- The side wall of a soft belt pouch that carries valves and switches.
- Datum: centre of the back panel's outer face; x across, y up, z outwards.
- Back panel and lid: 115 x 162 mm, corners 13.5 mm, both inside the wall's line. The pouch is 72 mm deep in all, including a 6 mm zip between wall and lid.
- Left and right sides: a rubber grommet for a 20 mm hole and a 1.5 mm panel, at y = -56, z = 44.
- Top side: six toggle switches with M6 bushes, at x = ±7, ±21 and ±35, z = 42. Their nuts clamp the wall to a metal flange inside.
- Hoses tug at the grommets; the switches are worked by hand.
- 20 pouches a year.

One band of 1.5 mm nylon cloth goes right round the pouch, so there is a single joint instead of four corner seams. The band is 530 mm long on its inner face and 66 mm wide, which leaves the zip its 6 mm of the depth. Its thickness suits the grommets' grooves.

The ends meet in the middle of the bottom side with a 0.5 mm gap, to be strapped with tape. That keeps the joint away from the switches on top and the grommets on the sides.

All eight holes are cut by laser in the flat, in the same pass as the outline, so they line up once the band is rolled. The switch holes are 6.2 mm, a close fit on the bushes. The metal flange behind takes the push on the levers; the cloth is only clamped.

The model, in CadQuery:

```python
"""Valve wall.

The origin is not the brief's datum: it lies on the inner face at one end of the band, at x = 0.25, y = -81, z = 33 from that datum.
Here x runs across, y outwards and z down, so the pouch's bottom side is on top.
"""

import cadquery as cq

FINGERS = {"Index": (85, 44, 37), "Middle": (88, 48, 38), "Ring": (86, 45, 33), "Little": (81, 40, 32)}  # the wearer's four fingers; only their number matters here, to count the switches
DIGITS = [*FINGERS, "Thumb"]
POUCH_W, POUCH_H, POUCH_D, POUCH_R, NYLON, ZIP_W = 118, 165, 72, 15, 1.5, 6
SEAM = 0.5
GROMMET_HOLE = 20
GROMMET_AT = (-56, 44)
TOGGLE_HOLE, TOGGLE_Z, TOGGLE_PITCH = 6.2, 42, 14
TOGGLES = [(k - len(DIGITS) / 2) * TOGGLE_PITCH for k in range(len(DIGITS) + 1)]  # one for each digit, then the main switch

INSIDE = (POUCH_H - 2 * NYLON, POUCH_W - 2 * NYLON, POUCH_R - NYLON)
WALL_W = POUCH_D - ZIP_W
WALL_Z = WALL_W / 2
CENTRE = (-SEAM / 2, 0, -INSIDE[0] / 2)  # the middle of the pouch

# The band, once round the pouch
high, wide, r = INSIDE
inside = cq.Workplane("XY", origin=CENTRE).box(wide, WALL_W, high).edges("|Y").fillet(r)
band = (
    cq.Workplane("XY", origin=CENTRE)
    .box(POUCH_W, WALL_W, POUCH_H)
    .edges("|Y")
    .fillet(POUCH_R)
    .cut(inside)
)

# The gap between its ends
seam = cq.Workplane("XY", origin=(-SEAM / 2, 0, 0)).box(SEAM, 2 * WALL_W, 4 * NYLON)

# A grommet hole through each of the two long sides
grommets = (
    cq.Workplane("YZ", origin=CENTRE)
    .center(GROMMET_AT[1] - WALL_Z, -GROMMET_AT[0])
    .circle(GROMMET_HOLE / 2)
    .extrude(POUCH_W, both=True)
)

# The switch holes, through the side opposite the seam
toggles = (
    cq.Workplane("XY", origin=CENTRE)
    .pushPoints([(x, TOGGLE_Z - WALL_Z) for x in TOGGLES])
    .circle(TOGGLE_HOLE / 2)
    .extrude(-POUCH_H)
)

result = band.cut(seam).cut(grommets).cut(toggles)
```
